- Landing foot and bumper under a quadcopter's motor, at the end of a 6 mm thick arm.
- Datum: motor axis, u outboard, v to the left of u seen from above, mm. Arm tip as (u, v), corners R1.3: (-14, 5.4), (-10.5, 7), (-8.5, 9.8), (-5, 10.8), (2, 11.8), (20.8, 16.8), (22.8, 13.8), (11.7, 2.4), (13.2, -10), (11, -12.5), (2, -10.8), (-5, -10.5), (-8.5, -9.8), (-10.5, -7), (-14, -5.4).
- Four M3x12 motor screws, heads 5.7 mm across, come from below on a 19 mm circle at 45°. They must reach 3 to 4 mm into the motor above the arm and stay tight.
- The motor's bell turns 4.5 mm above the arm.
- Screw heads elsewhere hang 4.7 mm below the arm's underside; keep them 5 mm off the ground.
- Worst landing: all 1.8 kg on one foot at 5 g, 88 N.
- Outdoors, -20 to 40 °C. 4,000 a year.

A foot that lands and crashes should give and spring back, so I mould it in TPU; 4,000 a year carries the mould.

Soft plastic creeps under a screw head, and these screws hold the motor. Each passes through a steel spacer, 4.5 mm across and 2.5 mm long, pressed into a 4.3 mm hole. The plastic there is 2.7 mm thick, so it is squeezed 0.2 mm while the steel takes the clamping. The screw then reaches 12 - 6 - 2.5 = 3.5 mm into the motor. Recesses of 6.4 mm clear the heads.

A 1.5 mm wall wraps the arm's tip up to its top face, well below the bell. It is open toward the arm.

The foot stands 13 mm below the arm, which keeps the other screw heads 8.3 mm off the ground. It tapers to a sole 9.2 mm across. A star-shaped hollow from above takes out the thick middle, which would sink as it cools, and leaves 2.5 mm at the sole.

The part in CadQuery (millimetres):

```python
"""Foot A. x is u and y is v; z = 0 is the ground, 13 below the arm's underside."""

from math import cos, radians, sin
import cadquery as cq

PLATE_Z = 10
PLATE_T = 3
ARM_T = 6
ARM_Z = PLATE_Z + PLATE_T
CORNER_R = 1.3  # routed corners
SQUEEZE = 0.2  # by which TPU is drawn into what it presses on
SPACER_D, FOOT_SPACER = 4.5, 2.5  # metal spacers carry the screws' load through the TPU
ARM_NECK_U = -14
ARM_NECK_HALF = 5.4
ARM_TIP = [(ARM_NECK_U, ARM_NECK_HALF), (-10.5, 7), (-8.5, 9.8), (-5, 10.8), (2, 11.8), (20.8, 16.8), (22.8, 13.8), (11.7, 2.4),
           (13.2, -10), (11, -12.5), (2, -10.8), (-5, -10.5), (-8.5, -9.8), (-10.5, -7), (ARM_NECK_U, -ARM_NECK_HALF)]
MOTOR_CIRCLE = 19
GUARD_WALL, GUARD_FLOOR, GUARD_BEVEL, GUARD_OPEN_U = 1.5, 2, 0.9, -11
FOOT_ROOT = [(10.5, 2.2), (2.2, 10.5), (-2.2, 10.5), (-10.8, 3.5), (-10.8, -3.5), (-2.2, -10.5), (2.2, -10.5), (10.5, -2.2)]
FOOT_SOLE = [(4.6, 1.6), (1.6, 4.6), (-1.6, 4.6), (-4.6, 2.2), (-4.6, -2.2), (-1.6, -4.6), (1.6, -4.6), (4.6, -1.6)]
FOOT_HEAD_ROOM, FOOT_HOLLOW = 6.4, [(2.5, 4, 1.9), (ARM_Z, 9.4, 3.1)]  # the hollow is a four-pointed star: height, points, notches
FOOT_SEAT_Z = ARM_Z - FOOT_SPACER - SQUEEZE

MOTOR_HOLES = [(MOTOR_CIRCLE / 2 * cos(radians(a)), MOTOR_CIRCLE / 2 * sin(radians(a))) for a in (45, 135, 225, 315)]


def star(z, point, notch):
    """A four-pointed star with rounded corners, at height z."""
    points = [(0, -point), (notch, -notch), (point, 0), (notch, notch),
              (0, point), (-notch, notch), (-point, 0), (-notch, -notch)]
    sketch = cq.Sketch().polygon([*points, points[0]]).vertices().fillet(0.8).reset()
    return sketch.moved(cq.Location(cq.Vector(0, 0, z)))


def foot_room():
    """What the arm's tip and the hollow under the shaft take out of a foot."""
    arm = (
        cq.Workplane("XY", origin=(0, 0, ARM_Z))
        .polyline(ARM_TIP).close()
        .extrude(ARM_T)
        .edges("|Z").fillet(CORNER_R)
    )
    hollow = cq.Workplane("XY").placeSketch(*[star(*section) for section in FOOT_HOLLOW]).loft(ruled=True)
    return arm.union(hollow)


def make_foot_a():
    floor = ARM_Z - GUARD_FLOOR
    guard = (
        cq.Workplane("XY", origin=(0, 0, floor))
        .polyline(ARM_TIP).close()
        .offset2D(GUARD_WALL, "intersection")
        .extrude(GUARD_FLOOR + ARM_T)
        .faces("<Z").edges().chamfer(GUARD_BEVEL)
    )
    foot = (
        cq.Workplane("XY")
        .polyline(FOOT_SOLE).close()
        .workplane(offset=floor)
        .polyline(FOOT_ROOT).close()
        .loft(ruled=True)
    )
    beyond = cq.Workplane("XY").box(20, 60, 60).translate((GUARD_OPEN_U - 10, 0, 0))
    seats = cq.Workplane("XY", origin=(0, 0, FOOT_SEAT_Z)).pushPoints(MOTOR_HOLES)
    return (
        guard.union(foot)
        .cut(beyond)
        .cut(foot_room())
        .cut(seats.circle(FOOT_HEAD_ROOM / 2).extrude(-FOOT_SEAT_Z, combine=False))
        .union(seats.circle(FOOT_HEAD_ROOM / 2).extrude(floor - FOOT_SEAT_Z, combine=False))
        .cut(seats.circle((SPACER_D - SQUEEZE) / 2).extrude(ARM_Z - FOOT_SEAT_Z, combine=False))
    )


result = make_foot_a()
```
